Design the horizontal plate that closes the top of a robot track's bed between its two rail seats, 60 a year. From the bed's middle, the room is ±2,000 mm lengthwise and ±282 mm across, between two edge strips. It rests on 8 mm ribs at ±380, ±1,140 and ±1,900 mm.

On the centre line lies a cable duct 130 mm wide, held by M6 weld studs, 7.5 mm across the flange at their root, that pass down at −1,830, −1,070, −310 and 780 mm, with nuts below. A cable chain's end is held by two M6 screws at 915 mm, 18 mm either side of the centre line. Leads come up at −1,948 mm, 21 mm left of it, in a grommet for a 44 mm hole. When the carriage meets its end stop, up to 10 kN pulls lengthwise on the plate. Mass matters.

A solid 10 mm plate of this size weighs 177 kg, so most of the design is deciding where to leave steel out. Laser cutting makes openings of any shape without tooling; the material is S235, for welding.

Thirty openings of 180 × 110 mm stand in two rows, three to a row in each of five bays. Three slots of 530 × 80 mm lie under the duct. Together they take out about 55 kg. All of them stop short of the ribs, which keep a full-width strip to be welded to, and the duct's studs pass through solid plate.

At the narrowest section 564 − 360 − 80 = 124 mm of width remains, so 10 kN gives about 8 MPa. Corners have a 30 mm radius.

The stud holes are 10 mm for M6, because the 7.5 mm flange at each stud's root must enter too. An 8 mm hole would leave 0.25 mm all round, too little for four studs spread over 2.6 m and welded a little out of place; 10 mm leaves 1.25 mm. The nuts need 18 mm washers, as the rim of a 12 mm one could slip into the hole when a stud stands off centre. The chain's two holes are tapped M6.

CAD program (build123d, mm):

```python
"""Floor plate. X runs along the bed from its middle, and Y to the left as one looks along X; the underside is z = 0."""

from build123d import *

BED_L = 4000
FLOOR_X = 282
FLOOR_T = 10  # thickness
BAY_PITCH = 750
BAY_YS = [i * BAY_PITCH for i in range(-2, 3)]
OPENING_W, OPENING_L, OPENING_R, OPENING_X, OPENING_PITCH = 180, 110, 30, 160, 210
FLOOR_SLOT, FLOOR_SLOT_YS = (530, 80), BAY_YS[:3]  # under the duct
LEAD_X = -21
LEAD_Y = -1948
LEAD_HOLE_D = 44
CHAIN_START_Y = 960
CHAIN_END_HOLE = 45
CHAIN_END_HOLES = 36
DUCT_STUD_YS = (-1830, -1070, -310, 780)
DUCT_STUD_HOLE_D = 10  # the 7.5 flange at each stud's root enters too
SIDES = (1, -1)
FLOOR_TAPS = [(CHAIN_START_Y - CHAIN_END_HOLE, s * CHAIN_END_HOLES / 2) for s in SIDES]
FLOOR_STUD_HOLES = [(y, 0) for y in DUCT_STUD_YS]


def floor_outline():
    with BuildSketch() as outline:
        Rectangle(BED_L, 2 * FLOOR_X)
        with Locations(*((y, 0) for y in BAY_YS)):
            with GridLocations(OPENING_PITCH, 2 * OPENING_X, 3, 2):
                RectangleRounded(OPENING_L, OPENING_W, OPENING_R, mode=Mode.SUBTRACT)
        with Locations(*((y, 0) for y in FLOOR_SLOT_YS)):
            RectangleRounded(*FLOOR_SLOT, OPENING_R, mode=Mode.SUBTRACT)
        with Locations((LEAD_Y, -LEAD_X)):  # the leads come up into the duct here
            Circle(LEAD_HOLE_D / 2, mode=Mode.SUBTRACT)
    return outline.sketch


with BuildPart() as plate:
    extrude(floor_outline(), amount=FLOOR_T)
    with Locations(*FLOOR_TAPS):
        Hole(6 / 2)
    with Locations(*FLOOR_STUD_HOLES):
        Hole(DUCT_STUD_HOLE_D / 2)

result = plate.part
```
